We need the uprights that carry a robot's lid above its electronics plate and hold the round drum about them. There are six per robot, 150 a year.

Datum: the pillar's axis, on the plate's top face, 331.35 mm from the robot's centre.

- The 5 mm plate has a 6.6 mm hole on the axis. A 3 mm dowel stands 5 mm out of it, 6 mm inboard and 6 mm anticlockwise seen from above.
- The lid's underside is 112 mm up, with a hole for a countersunk M6 on the axis.
- The drum's inner radius is 343 mm. M5 screws come in radially through it at 28 and 84 mm up. A 1.5 mm felt strip lies between drum and pillar, because the drum slides upward for service.
- During service a knurled M5 screw at the upper place carries part of the drum and lid, about 30 N.

One pillar takes up to 400 N downward. Indoor use.

The pillar needs a true length, a flat outward face for felt and screws, and threads on three sides. Sawn 20 mm square 6061 bar gives all of that with only drilling and tapping in a jig. Its half-width of 10 mm, plus the felt, brings the pad's edges just to the 343 mm drum.

The length is 112 mm. Each end has an M6 thread 15 mm deep. Its drilling stops about 6 mm short of the M5 cross holes at 28 and 84 mm, so screws never meet. The cross threads are 13 mm deep and blind.

One screw alone would let a square bar turn and carry its face out of line with the drum. A 3.1 mm hole in the foot takes the plate's dowel and prevents that.

At 400 N the stress is only about 1 MPa; the threads set the section, not the load. Tumbling takes off the saw burrs.

The model, in FreeCAD:

```python
"""Pillar."""

import math
import FreeCAD as App
import Part
from FreeCAD import Vector

PLATE_T = 5
UPPER_Z = 495  # electronics plate
UPPER_TOP = UPPER_Z + PLATE_T
LID_Z = 612
BAR = 20  # square bar
DOWEL_D, DOWEL_L, DOWEL_AT = 3, 10, (-6, 6)  # it keeps each bar square to its sheet
DRUM_SCREW_Z = (528, 584)
UP = Vector(0, 0, 1)
DOWN = Vector(0, 0, -1)

THREAD_PITCH = {3: 0.5, 4: 0.7, 5: 0.8, 6: 1, 8: 1.25, 12: 1.5}  # M12 is a fine thread
TAP_DRILL = {3: 2.5, 4: 3.3, 5: 4.2, 6: 5, 8: 6.8, 12: 10.5}


def drill(shape, d, places, depth, tapped=False):
    """Equal blind holes. Each place is a mouth and the direction into the metal."""
    drill_d = TAP_DRILL[d] if tapped else d
    drill_depth = depth + (math.ceil(3 * THREAD_PITCH[d]) if tapped else 1)
    for mouth, inward in places:
        if tapped:
            shape = shape.cut(Part.makeCylinder(d / 2, depth, mouth, inward))
        shape = shape.cut(Part.makeCylinder(drill_d / 2, drill_depth, mouth, inward))
        shape = shape.cut(Part.makeCone(drill_d / 2, 0, 0.3 * drill_d, mouth + inward * drill_depth, inward))
    return shape


def drill_bar(shape, length, m, across):
    """A thread in each end, M5 threads across, on the +x face, and the dowel's hole."""
    shape = drill(shape, m, [(Vector(0, 0, length), DOWN), (Vector(0, 0, 0), UP)], 2 * m + 3, tapped=True)
    shape = drill(shape, 5, [(Vector(BAR / 2, 0, z), Vector(-1, 0, 0)) for z in across], 13, tapped=True)
    return drill(shape, DOWEL_D + 0.1, [(Vector(*DOWEL_AT, 0), UP)], DOWEL_L / 2)


PILLAR_L = LID_Z - UPPER_TOP

piece = Part.makeBox(BAR, BAR, PILLAR_L, Vector(-BAR / 2, -BAR / 2, 0))
piece = drill_bar(piece, PILLAR_L, 6, [z - UPPER_TOP for z in DRUM_SCREW_Z])

result = piece.removeSplitter()
Part.show(result)
```
